One half of a small gearbox housing, on the side that bolts to a bracket. Datum: output axis = z, bracket face z = 0, motor toward -x; mm.

- The other half meets it at z = 9.4.
- Bracket screws, M3: (-20.5, ±8.75). The bracket reaches from x = -27.5 to -13.5.
- Output shaft at (0, 0), about 5.2 across here, pressed sideways with up to 61 N.
- Steel gear pin, 1.5 across, at (-11.25, 0), starting at z = 1.3.
- On the pin a face gear, 15.2 across, runs on its back at z = 4.8. The motor pinion presses down on its rim at the -x side.
- Round the shaft turns a gear whose wheel has its underside at z = 8.3. Its hub ends at z = 5.4 in a rough gate mark that must not rub.
- Motor: 20.2 across, 15.1 over flats, front face x = -26.3 with a boss 6.2 across and 1.8 long, axis z = 9.4. A strap with windows 6 wide holds it, pulling at x = -31.1.
- The deck is at 12 from the shaft axis.
- 20,000 a year; moulds open straight.

Twenty thousand a year with this much detail means moulding, and every shape can draw square to the parting plane, so a plain two-part mould makes it. ABS keeps its size well enough for gear centres.

The floor is 1.3 mm thick. Two bosses rise from it to z = 4.8, one with the shaft's bore and one with the pin's. The chamfer at its mouth leaves the shaft's bore 4.5 mm to bear on. At 61 N the shaft presses on it with 61 / (5.2 x 4.5) = 2.6 MPa.

The face gear is loaded at its rim, outside the pin boss, and would tilt. A small pad at the same height stands right under the mesh. Two more pads reach z = 8.2 and bear the other gear's wheel, so its gated hub runs 0.5 mm clear of the boss.

Four pegs locate the other half, and two bosses with pilot holes take tapping screws. The motor lies in a half cradle, with a ramped hook on its back for the strap. A small holed lug stands at the nose.

The two screw bosses stand close beside the motor's front boss: whole, they would leave 5.9 mm at its tip for 6.2. So the bulkhead's opening, 6.3 across, is cut on through them to x = -24.3, which leaves 1.4 mm of wall to each pilot hole. The other half's screw bosses stand in the same place, and its designer is asked for the same cut.

The part in FreeCAD (millimetres):

```python
"""Inner shell. The half on the bracket: it carries the gears on two bosses, and backs the crown gear under its mesh."""

import math
import FreeCAD as App
import Part
from FreeCAD import Vector

M3_HOLE = 3.2
LEAD_IN = 0.3
BOX_T, BOX_W, BOX_NOSE, BOX_BACK, BOX_WALL, BOX_CORNER = 18.8, 22.5, 11.4, -26.3, 1.3, 4
SPLIT = BOX_T / 2
CRADLE_END, CRADLE_T, BULKHEAD = -37.3, 17.4, 1.5
LUG, LUG_END, LUG_HOLE_X, LUG_HOLE = (5.4, 2.8), 16.3, 13.8, 2.6
MOUNT_X, MOUNT_PITCH = -20.5, 17.5
BOX_SCREW = 2
BOX_SCREW_AT = (-23.1, 5)
BOX_PEG, BOX_PEGS = 1.6, [(8.7, 8.5), (-7.5, 9.2)]
HOOK_X = -31.4
HOOK_L = 2.2
HOOK_W = 5
HOOK_H = 1.5
SHAFT_D = 5.4
JOURNAL_DRAFT = 0.55
MODULE = 0.5
FIRST = (11, 34, 0.5, 0.9, 1.2)
JOURNAL_PLAY = 0.15
PIN_X = -MODULE * (FIRST[0] + FIRST[1]) / 2
GEAR_PIN = 1.5
GEAR_PIN_Z = 1.3
GEAR_SEAT, END_PLAY = 4.8, 0.1
FIRST_Z = 8.3
THIRD_Z = 14.8
SHAFT_BOSS = 7.4
IDLER_PAD, IDLER_PAD_Y = 2, 5.8  # two in the shell bear the idler's wheel, so that its gated hub runs clear
CROWN_OUT = 7.6
CROWN_PAD = 1.6  # in the shell, under the crown's rim where the pinion presses on it
CAN_D = 20.2
CAN_FLATS = 15.1
FRONT_BOSS, BOSS_L = 6.2, 1.8
DRAFT = 1


def lean(height, angle=DRAFT):
    """What a drafted wall gives way over this height."""
    return abs(height) * math.tan(math.radians(angle))


def post(diameter, start, end, at=(0, 0), draft=DRAFT):
    """A drafted boss or core pin along z, of this diameter at its start and slimmer at its end."""
    way = Vector(0, 0, end - start)
    return Part.makeCone(diameter / 2, diameter / 2 - lean(end - start, draft), abs(end - start), Vector(*at, start), way)


def lead_in(diameter, z, way, at=(0, 0), size=LEAD_IN):
    """The chamfer at the mouth of a bore that runs up (1) or down (-1) from this height."""
    return post(diameter + 2 * size, z, z + way * (size + 0.1), at, 45)


def prism(points, width):
    """A prism of this outline in the XZ plane, centred across y."""
    corners = [Vector(x, -width / 2, z) for x, z in points]
    return Part.Face(Part.makePolygon(corners + corners[:1])).extrude(Vector(0, width, 0))


def double_d(diameter, points):
    """A round bar along x, cut to this outline in the XZ plane. Its flats lie across y."""
    bar = Part.makeCylinder(diameter / 2, BOX_BACK - CRADLE_END + 4, Vector(CRADLE_END - 2, 0, 0), Vector(1, 0, 0))
    return bar.common(prism(points, diameter + 1))


def journal(start, end, play=0):
    """The inner half of the output shaft, which is drafted away from its wheel, or a bore that runs on it."""
    return post(SHAFT_D + play - 2 * lean(THIRD_Z - start, JOURNAL_DRAFT), start, end, draft=JOURNAL_DRAFT)


def across(points):
    """The points, and their mirror images across y = 0."""
    return [(x, side * y) for x, y in points for side in (1, -1)]


def box_outline(inset, back, z=0):
    """The box's outline at this height, with two rounded corners at the nose."""
    nose, side, radius = BOX_NOSE - inset, BOX_W / 2 - inset, BOX_CORNER - inset
    mid = radius * (1 - math.sqrt(0.5))
    a, b = Vector(back, -side, z), Vector(nose - radius, -side, z)
    c, d = Vector(nose, radius - side, z), Vector(nose, side - radius, z)
    e, f = Vector(nose - radius, side, z), Vector(back, side, z)
    curves = [
        Part.LineSegment(a, b),
        Part.Arc(b, Vector(nose - mid, mid - side, z), c),
        Part.LineSegment(c, d),
        Part.Arc(d, Vector(nose - mid, side - mid, z), e),
        Part.LineSegment(e, f),
        Part.LineSegment(f, a),
    ]
    return Part.Wire([curve.toShape() for curve in curves])


def drafted_box(inset, back, height, rounding):
    """A drafted block on the box's outline, rounded around its top."""
    give = lean(height)
    block = Part.makeLoft([box_outline(inset, back), box_outline(inset + give, back + give, height)], True, True)
    top = max(block.Faces, key=lambda face: face.CenterOfMass.z)
    return block.makeFillet(rounding, top.Edges)


def shell_rooms():
    """The gear room and the motor's bed of a shell half that stands on its parting face."""
    room = drafted_box(BOX_WALL, BOX_BACK + BULKHEAD, SPLIT - BOX_WALL, 0.4)
    top = (CAN_FLATS + 0.1) / 2
    bed = double_d(CAN_D + 0.1, [
        (CRADLE_END - 1, -1),
        (CRADLE_END - 1, top),
        (BOX_BACK - lean(top - CAN_FLATS / 2), top),
        (BOX_BACK + lean(CAN_FLATS / 2 + 1), -1),
    ])
    return [room, bed]


def shell_half():
    """What both halves share, standing on the parting face: gear room, motor cradle, strap hook, lug and bosses."""
    floor = SPLIT - BOX_WALL
    seat = CRADLE_T / 2
    box = drafted_box(0, BOX_BACK, SPLIT, 0.5)
    cradle = double_d(BOX_W - 0.1, [
        (CRADLE_END, 0),
        (CRADLE_END + lean(seat), seat),
        (BOX_BACK + 0.5, seat),
        (BOX_BACK + 0.5, 0),
    ])
    # the hook has a ramp toward the motor
    hook = prism([(HOOK_X, seat), (HOOK_X, seat + HOOK_H), (HOOK_X - 0.8, seat + HOOK_H), (HOOK_X - HOOK_L, seat)], HOOK_W)
    lug = Part.makeBox(6, LUG[0], LUG[1] / 2, Vector(LUG_END - 6, -LUG[0] / 2, 0))
    lug = lug.makeFillet(0.6, [e for e in lug.Edges if e.BoundBox.ZLength > 1])
    lug = lug.cut(Part.makeCylinder(LUG_HOLE / 2, LUG[1], Vector(LUG_HOLE_X, 0, -LUG[1] / 4)))
    half = box.multiFuse([cradle, hook, lug]).removeSplitter()
    for room in shell_rooms():
        half = half.cut(room)

    inside = Part.Face(box_outline(BOX_WALL / 2, BOX_BACK + BULKHEAD / 2)).extrude(Vector(0, 0, SPLIT))
    mounts = across([(MOUNT_X, MOUNT_PITCH / 2)])
    bosses = [post(M3_HOLE + 2.4, floor + 0.2, 0, at) for at in mounts]
    bosses += [post(6.4, floor + 0.2, 0, at, 5) for at in across([BOX_SCREW_AT])]
    half = half.multiFuse([boss.common(inside) for boss in bosses]).removeSplitter()

    # the motor's front boss reaches through the bulkhead and in between the screw bosses
    reach = BOSS_L + 0.2
    half = half.cut(Part.makeCylinder((FRONT_BOSS + 0.1) / 2, 2 * reach, Vector(BOX_BACK - reach, 0, 0), Vector(1, 0, 0)))
    for at in mounts:
        half = half.cut(post(M3_HOLE + 0.1, 0, SPLIT, at, 0.6))
    return half


shell = shell_half().rotated(Vector(0, 0, SPLIT / 2), Vector(1, 0, 0), 180)
bosses = [post(SHAFT_BOSS, BOX_WALL, GEAR_SEAT), post(GEAR_PIN + 2.8, BOX_WALL, GEAR_SEAT, (PIN_X, 0))]
bosses.append(post(CROWN_PAD, BOX_WALL, GEAR_SEAT, (PIN_X - CROWN_OUT + CROWN_PAD / 2, 0)))
bosses += [post(IDLER_PAD, BOX_WALL, FIRST_Z - END_PLAY, at) for at in across([(0, IDLER_PAD_Y)])]
shell = shell.multiFuse(bosses).removeSplitter()

bores = [
    Part.makeCylinder((GEAR_PIN + 0.05) / 2, GEAR_SEAT, Vector(PIN_X, 0, GEAR_PIN_Z)),
    journal(GEAR_SEAT, 0, JOURNAL_PLAY),
    lead_in(SHAFT_D - 0.1, GEAR_SEAT, -1),
    lead_in(GEAR_PIN + 0.05, GEAR_SEAT, -1, (PIN_X, 0)),
]
for bore in bores:
    shell = shell.cut(bore)

pegs = []
for at in across(BOX_PEGS):
    pegs += [post(BOX_PEG + 0.7, BOX_WALL - 0.2, SPLIT, at), post(BOX_PEG, SPLIT, SPLIT + 2, at, 3)]
shell = shell.multiFuse(pegs).removeSplitter()
for at in across([BOX_SCREW_AT]):
    shell = shell.cut(post(0.8 * BOX_SCREW + 0.05, SPLIT, BOX_WALL, at, 0.5))

result = shell.removeSplitter()
Part.show(result)
```
